To keep a below-knee prosthesis on during swing, a band bears on the front of the thigh just above the kneecap and hangs the leg from it, with a pull of about 60 N. Its datum is the line through two 5 mm studs on the socket's sides, 131 mm apart, about which it swings as the knee bends; the thigh's front lies some 67 mm ahead of that line and 49 mm above it. Two strap tabs turn on 4 mm rivets, 33 mm either side of the band's middle measured along it, its reach from the studs must be adjustable by 20 mm as the limb shrinks, and sweat soaks it daily; 300 are wanted a year.

Leather 2 mm thick moulds itself to the thigh, turns quietly on a stud and can be cut flat. The blank is symmetrical and curves round the knee on three easy bends each side.

The front is 34 mm high, to spread the pull above the kneecap. From there the lower edge sweeps down into two arms, 19 mm wide at their ends, 18 at the holes and 16 at the neck, which reach back to the studs. Each arm has three 5.4 mm holes, 11 mm apart, for 22 mm of adjustment. The clearance lets the leather swing freely on the barrel.

Strength is not the limit. Beside a hole, half the pull gives 30 N / ((18 − 5.4) × 2) = 1.2 MPa. The width is there for comfort and to stop the holes from tearing out.

Holes of 4.3 mm take the rivets. The edges are rounded in plan, mostly to 20 mm, so no corner digs into the skin.

The model, in CadQuery:

```python
"""Cuff. The origin is the middle of the band's front, halfway through the leather: x runs along the band, y up and z ahead. The studs' line lies at y = -49, z = -67."""

import math
import cadquery as cq

STUD_HOLE = 5.4
CUFF_THICKNESS = 2
CUFF_BENDS = [(21, 0, -28, 31), (52, 0, -30, 45), (83, 0, -32, 58)]
CUFF_LOWER, CUFF_UPPER, CUFF_ROUND = [(0, -17), (27, -17), (55, -26), (82, -44)], [(0, 17), (36, 17), (58, -9)], 20
CUFF_STUD, CUFF_ARM, CUFF_ARM_WIDTH, CUFF_ARM_END, CUFF_HOLES, CUFF_RIVET = (108, -49), -31, 19, 25, (0, 11, 22), (33, 3)
RIVET_HOLE = 4.3


def polar(length, degrees):
    return cq.Vector(length * math.cos(math.radians(degrees)), length * math.sin(math.radians(degrees)), 0)


def bend_line(bend):
    """The frame at the start of a bend, x square to its line, and the length of blank that the bend takes."""
    at, skew, angle, radius = bend
    length = radius * math.radians(abs(angle))
    return cq.Location((at, 0, 0), (0, 0, 1), skew) * cq.Location((-length / 2, 0, 0)), length


def within(line, x, y):
    """The point (x, y) of the blank as seen in a bend's frame."""
    return (line.inverse * cq.Location((x, y, 0))).toTuple()[0]


def drape(bends, x, y):
    """The move that brings the blank at (x, y) to where it lies after the bends."""
    move = cq.Location()
    for bend in bends:
        line, length = bend_line(bend)
        taken, radius = min(within(line, x, y)[0], length), math.copysign(bend[3], bend[2])
        if taken > 0:
            turn = cq.Location((0, 0, radius), (0, 1, 0), -math.degrees(taken / radius))
            move = move * line * turn * cq.Location((-taken, 0, -radius)) * line.inverse
    return move


def on(bends, x, y, above=0.0):
    return drape(bends, x, y) * cq.Location((x, y, above))


def both_ways(bends):
    return bends + [(-at, 180 - skew, angle, radius) for at, skew, angle, radius in bends]


def symmetric(half, radii):
    """A blank from its right half's corners, which begin and end on the centre line."""
    corners = [cq.Vector(p) for p in half[1:-1]]
    outline = corners + [cq.Vector(-p.x, p.y, 0) for p in corners[::-1]]
    blank = cq.Face.makeFromWires(cq.Wire.makePolygon(outline, close=True))
    for corner, radius in zip(corners, radii):
        pair = [cq.Vector(side * corner.x, corner.y, 0) for side in (1, -1)]
        vertices = blank.Vertices()
        blank = blank.fillet2D(radius, [min(vertices, key=lambda v: (v.Center() - p).Length) for p in pair])
    return blank


def cuff_blank():
    end, across = cq.Vector(CUFF_STUD) + polar(CUFF_ARM_END, CUFF_ARM), polar(CUFF_ARM_WIDTH / 2, CUFF_ARM + 90)
    return symmetric([*CUFF_LOWER, end - across, end + across, *CUFF_UPPER[::-1]], [CUFF_ROUND] * 3 + [4, 4] + [CUFF_ROUND] * 2)


CUFF_DRAPE = both_ways(CUFF_BENDS)
CUFF_PUNCHES = [(side * p.x, p.y, d) for side in (1, -1) for p, d in [(cq.Vector(CUFF_RIVET), RIVET_HOLE), *[(cq.Vector(CUFF_STUD) - polar(along, CUFF_ARM), STUD_HOLE) for along in CUFF_HOLES]]]
blank = cuff_blank()
thickness = CUFF_THICKNESS
bends = CUFF_DRAPE
holes = CUFF_PUNCHES

reach = 100
up = cq.Vector(0, 0, thickness / 2)
zones = [bend_line(bend) for bend in bends]

# the flat panels between the bends
flat = cq.Solid.extrudeLinear(blank.moved(cq.Location(up * -1)), cq.Vector(0, 0, thickness))
strips = [
    cq.Workplane().box(length, 2 * reach, 2 * thickness).val().moved(line * cq.Location((length / 2, 0, 0)))
    for line, length in zones
]
panels = flat.cut(*strips).Solids()
solids = [p.moved(drape(bends, p.Center().x, p.Center().y)) for p in panels]

# the bends, lofted through sections of the blank
for bend, (line, length) in zip(bends, zones):
    count, sections = max(6, round(abs(bend[2]) / 10), round(length / 2)), []
    for k in range(count + 1):
        x = length * k / count
        chord = cq.Edge.makeLine(cq.Vector(x, -reach, 0), cq.Vector(x, reach, 0)).moved(line).intersect(blank).Edges()[0]
        a, b = sorted((chord.startPoint(), chord.endPoint()), key=lambda p: within(line, p.x, p.y)[1])
        section = cq.Wire.makePolygon([a - up, b - up, b + up, a + up], close=True)
        sections.append(section.moved(drape(bends, a.x, a.y)))
    solids.append(cq.Solid.makeLoft(sections))

piece = cq.Workplane(obj=solids[0].fuse(*solids[1:], tol=1e-4))
for x, y, d in holes:
    piece = piece.cut(cq.Solid.makeCylinder(d / 2, 2 * thickness).moved(on(bends, x, y, -thickness)))

result = piece
```
